We need a joint between an upright leg and a horizontal tube, at the foot of a spraying drone's landing frame. There are four on each aircraft, 1,200 a year.

The datum is the point where the two axes cross. The horizontal tube is 12 mm across, runs straight through from side to side, and has a 3 mm hole from front to back at the datum. The leg is a 12 mm tube with a thin 0.9 mm wall. It begins 7.5 mm above the datum and has a 3.4 mm hole from front to back, 16 mm above the datum.

A hard landing sends about 170 N down the leg. As the horizontal tube flexes, it also bends the leg sideways with up to 20 N m.

The ground is 19 mm below the datum. A tank slides past 12 mm to one side of the leg's axis. Mud and spray are normal.

Bending matters more here than the push. A shallow socket would press hard on the leg's thin wall, so I make it 53.5 mm deep. Taking two thirds of that depth as the lever, 20 N m becomes a pair of forces of about 560 N.

The body is turned from 6061 bar and then cross-drilled in a jig, which avoids a welded joint. The shank is 16 mm across, with nearly 2 mm of wall round the 12.1 mm bore. The head swells to 18 mm, because the second 12.1 mm bore passes through it and needs metal at its sides. That leaves at least 3 mm to the tank and 10 mm to the ground.

The leg stands on a floor 7.5 mm above the datum, so its push does not rest on the bolt. A 3 mm hole grips a spring pin through the horizontal tube, and a 3.4 mm hole clears an M3 bolt through the leg. The part is left bare, so mud and spray should be rinsed off.

The model, in build123d:

```python
"""Foot tee."""

from build123d import *

LEAD_IN = 0.5
CLEAR = {3: 3.4, 4: 4.5, 5: 5.5}
TUBE_D = 12
TUBE_PLAY, TEE_WALL, TEE_FLOOR, TEE_PIN_D = 0.1, 2, 1.5, 3
FOOT_TEE = (TUBE_D, 61, 16)  # tube, length from the run's axis, place of the branch's pin or bolt
TO_X = Rot(0, 90, 0)
TO_Y = Rot(-90, 0, 0)


def half_section(*points):
    """A sketch of (radius, z) points, to be revolved about Z."""
    with BuildSketch(Plane.XZ) as sketch:
        Polygon(*points, align=None)
    return sketch.sketch


def circles_of(part, radius):
    return part.edges().filter_by(GeomType.CIRCLE).filter_by(lambda e: abs(e.radius - radius) < 1e-4)


def tee_sizes(tube):
    """Diameters of head and shank, and the height of the branch's floor over the run's axis."""
    return tube + 3 * TEE_WALL, tube + 2 * TEE_WALL, tube / 2 + TEE_FLOOR


def make_tee(tube, reach, cross_z, cross_d):
    head, shank, floor = tee_sizes(tube)
    with BuildPart() as tee:
        revolve(half_section(
            (0, -head / 2), (head / 2 - TEE_WALL, -head / 2), (head / 2, TEE_WALL - head / 2), (head / 2, head / 2), (shank / 2, head / 2 + TEE_WALL),
            (shank / 2, reach - LEAD_IN), (shank / 2 - LEAD_IN, reach), (0, reach)), Axis.Z)
        with Locations((0, 0, reach)):
            Hole((tube + TUBE_PLAY) / 2, reach - floor)
        chamfer(circles_of(tee, (tube + TUBE_PLAY) / 2).sort_by(Axis.Z)[-1], LEAD_IN)
        with Locations(TO_X):
            Hole((tube + TUBE_PLAY) / 2)
        with Locations(TO_Y):
            Hole(TEE_PIN_D / 2)
        with Locations(Pos(0, 0, cross_z) * TO_Y):
            Hole(cross_d / 2)
    return tee.part


result = make_tee(*FOOT_TEE, CLEAR[3])
```
